The holder grips a sediment-coring tube at the bow of an underwater vehicle, and houses the valve behind it; 2 a year, in silty fresh water. From its front face, a 35 x 42 x 5 wiper sits at the mouth, and the 34.93 mm tube ends 67.6 mm in, against a 3 mm soft washer squeezed by 0.6 mm; the tube has four blind seats round it at 9 mm and four at 58 mm, for M5 dog screws 16.4 mm long under the head whose tips must stop 16.6 mm from the axis. Behind comes a valve disc 27 mm across with a 19.4 mm nose and an 18 x 3 face O-ring, which needs 23 mm behind its seat up to a 33.9 mm boss that enters 2 mm from the rear, where a flange takes four M5 screws on a 48 mm square; the tube brings 120 N of push, 700 N of pull, 19 N m of twist and 47 N m of bending.

Everything lies on one axis, so I bore a single block of 6061 from both ends. The screws set its width: 16.4 mm of shank plus 16.6 mm to the tip puts their heads 33 mm from the axis, on the flats of a 66 mm square bar. Heads that seat on the block can't drive the dogs into the tube.

From the front come a 42 mm seat, 4 mm deep, for the wiper, then a 35.2 mm bore to 70 mm. The tube has 0.28 mm of play there and is guided over more than 60 mm, which takes the bending.

A 20 mm throat, 5 mm long, clears the valve's nose and leaves a flat face for its O-ring. The 34 mm chamber behind it runs to the rear face at 100 mm: 23 mm for the valve and 2 mm for the boss.

Four M5 threads, 12 mm deep, hold the flange. Tumbling takes off the sharp edges.

CAD program (FreeCAD, mm):

```python
"""Tube holder. Takes the core tube from the front; behind its throat lies the chamber of the core valve."""

import math
import FreeCAD as App
import Part
from FreeCAD import Vector

PITCH = {2.5: 0.45, 3: 0.5, 4: 0.7, 5: 0.8, 6: 1, 8: 1.25, 12: 1.5}


def grid(pitch, at=0):
    return [(i * pitch[0] / 2, at + j * pitch[1] / 2) for j in (-1, 1) for i in (-1, 1)]


HOLDER = 66
HOLDER_LENGTH = 100
HOLDER_SCREWS_AT = (9, 58)
HOLDER_PITCH = (48, 48)
HOLDER_THREAD = 12
HOLDER_BORE, HOLDER_DEPTH, THROAT, THROAT_LENGTH, CHAMBER = 35.2, 70, 20, 5, 34  # bore for tube of 1 3/8 inch
WIPER_D = 42
WIPER_SEAT = 4
SEAT_Z = HOLDER_DEPTH + THROAT_LENGTH


def radial(count):
    """Directions round the z axis, each pointing outward."""
    angles = [2 * math.pi * k / count for k in range(count)]
    return [Vector(math.cos(a), math.sin(a), 0) for a in angles]


def tap_drill_depth(d, thread):
    """A blind thread is drilled two pitches deeper."""
    return round(thread + 2 * PITCH[d], 1)


def tapped_hole(d, thread):
    """The room of a blind thread with its drilled end, from z = 0 down."""
    core, depth = d - PITCH[d], tap_drill_depth(d, thread)
    tip = core / 2 * math.tan(math.radians(20))
    hole = Part.makeCylinder(d / 2, thread, Vector(0, 0, -thread))
    drilled = Part.makeCylinder(core / 2, depth - thread, Vector(0, 0, -depth))
    end = Part.makeCone(0.01 / 2, core / 2, tip, Vector(0, 0, -depth - tip))
    return hole.fuse(drilled).fuse(end)


# diameter, start and end of each bore
bores = [(WIPER_D, 0, WIPER_SEAT), (HOLDER_BORE, WIPER_SEAT, HOLDER_DEPTH),
         (THROAT, HOLDER_DEPTH, SEAT_Z), (CHAMBER, SEAT_Z, HOLDER_LENGTH)]
holder = Part.makeBox(HOLDER, HOLDER, HOLDER_LENGTH, Vector(-HOLDER / 2, -HOLDER / 2, 0))
for d, start, end in bores:
    holder = holder.cut(Part.makeCylinder(d / 2, end - start, Vector(0, 0, start)))
for z in HOLDER_SCREWS_AT:
    for outward in radial(4):
        holder = holder.cut(Part.makeCylinder(5 / 2, HOLDER / 2, Vector(0, 0, z), outward))
for x, y in grid(HOLDER_PITCH):
    holder = holder.cut(tapped_hole(5, HOLDER_THREAD).translated(Vector(x, y, HOLDER_LENGTH)))

result = holder.removeSplitter()
Part.show(result)
```
